Forty hexapod motion platforms a year each need a moving plate that carries 100 kg of test equipment on a flat face at least 500 mm across; fixtures vary too much for any fixed hole pattern, so hook clamps at the rim hold them. Six joint flanges, Ø74 × 7 with a Ø40 × 2.5 spigot, meet its underside at radius 260 mm, 18.5° either side of 30°, 150° and 270°, each held by four M6 × 16 screws on 40 mm radially by 45 mm across. The clamps take pairs of M6 screws on Ø570, 3° either side of 30°, 90° and every further 60°; a leg bears up to 1.3 kN at rest and 10.7 kN at a drive's momentary peak, and every kilogram here is moved by the legs.

Moving mass argues for aluminium: a 6061 disc, Ø600 × 15 mm, weighs about 11 kg. The diameter follows from the joints, whose flanges reach radius 297 mm and so stay just under the plate.

All holes are blind and enter from below, which leaves the top unbroken for any fixture. The M6 threads are 10.5 mm deep, and the joint screws use 9 mm of them. The drill points stop 1.5 mm under the top face, so a 12 mm plate would be pierced.

Six Ø40 seats, 3 mm deep, locate the spigots without bottoming. Seats and threads are routed in one set-up, because their positions relative to each other set the platform's geometry. The plate is then turned over only to break the top edge by 0.5 mm.

The model, in build123d:

```python
"""Top plate. Its underside lies on z = 0."""

import math
from build123d import *

PITCH = {3: 0.5, 4: 0.7, 5: 0.8, 6: 1, 12: 1.75, 16: 2}
DRILL_POINT = 0.3  # of the diameter
LEAD_IN = 0.5
EDGE_BREAK = 0.5  # on cut edges that a hand meets
TOP_D, TOP_T = 600, 15
CLAMP_CIRCLE, CLAMP_SPREAD = 570, 3  # six pairs of M6 under the rim take the hook clamps that hold the payload
PAIRS = (330, 90, 210)  # where the legs' lower ends stand in pairs; their upper ends pair up midway between
UPPER_CIRCLE, UPPER_SPREAD = 520, 18.5
PILOT_D = 40
PILOT_SEAT = 3
YOKE_BOLT_PITCH, YOKE_THREAD = (40, 45), 10.5
BOTTOM = (Align.CENTER, Align.CENTER, Align.MIN)
FLIP = Rot(180, 0, 0)


def polar(radius, angle):
    return radius * math.cos(math.radians(angle)), radius * math.sin(math.radians(angle))


def corners(length, width, x=0, y=0):
    return [(x + i * length / 2, y + j * width / 2) for i, j in ((1, 1), (-1, 1), (-1, -1), (1, -1))]


def revolved(outline):
    """A solid of revolution about z through (diameter, z) corners."""
    with BuildPart() as part:
        with BuildSketch(Plane.XZ):
            Polygon(*[(d / 2, z) for d, z in outline], align=None)
        revolve(axis=Axis.Z)
    return part.part


def tap_drill_depth(size, depth):
    return depth + 1.5 * PITCH[size]


def tapped_hole(size, depth):
    """Cuts a blind tapped hole down from each current location."""
    core, bottom = size - PITCH[size], tap_drill_depth(size, depth)
    add(revolved([(0, 0), (size, 0), (size, -depth), (core, -depth), (core, -bottom), (0, -bottom - DRILL_POINT * core)]), mode=Mode.SUBTRACT)


def seat(diameter, depth):
    """Cuts a flat-bottomed seat with a lead-in down from each current location."""
    add(revolved([(0, 0), (diameter + 2 * LEAD_IN, 0), (diameter, -LEAD_IN), (diameter, -depth), (0, -depth)]), mode=Mode.SUBTRACT)


def countersink(diameter):
    """Breaks the mouth of a hole at each current location."""
    add(revolved([(0, 0), (diameter + 2 * EDGE_BREAK, 0), (diameter, -EDGE_BREAK), (0, -EDGE_BREAK)]), mode=Mode.SUBTRACT)


YOKE_BOLTS = corners(*YOKE_BOLT_PITCH)
CLAMP_HOLES = [polar(CLAMP_CIRCLE / 2, a + s * CLAMP_SPREAD) for a in range(30, 360, 60) for s in (-1, 1)]
SIDES = [(pair, side) for pair in PAIRS for side in (-1, 1)]
TOP_SEATS = [Rot(0, 0, pair + side * (60 - UPPER_SPREAD)) * Pos(UPPER_CIRCLE / 2, 0) for pair, side in SIDES]


def yoke_bolts(seats):
    return [tuple((s * Pos(*bolt)).position)[:2] for s in seats for bolt in YOKE_BOLTS]


with BuildPart() as part:
    Cylinder(TOP_D / 2, TOP_T, align=BOTTOM)
    chamfer(part.edges().filter_by(GeomType.CIRCLE), EDGE_BREAK)
    with Locations(*[s * FLIP for s in TOP_SEATS]):
        seat(PILOT_D, PILOT_SEAT)
    with Locations(*[Pos(*p) * FLIP for p in yoke_bolts(TOP_SEATS) + CLAMP_HOLES]):
        tapped_hole(6, YOKE_THREAD)
        countersink(6)

result = part.part
```
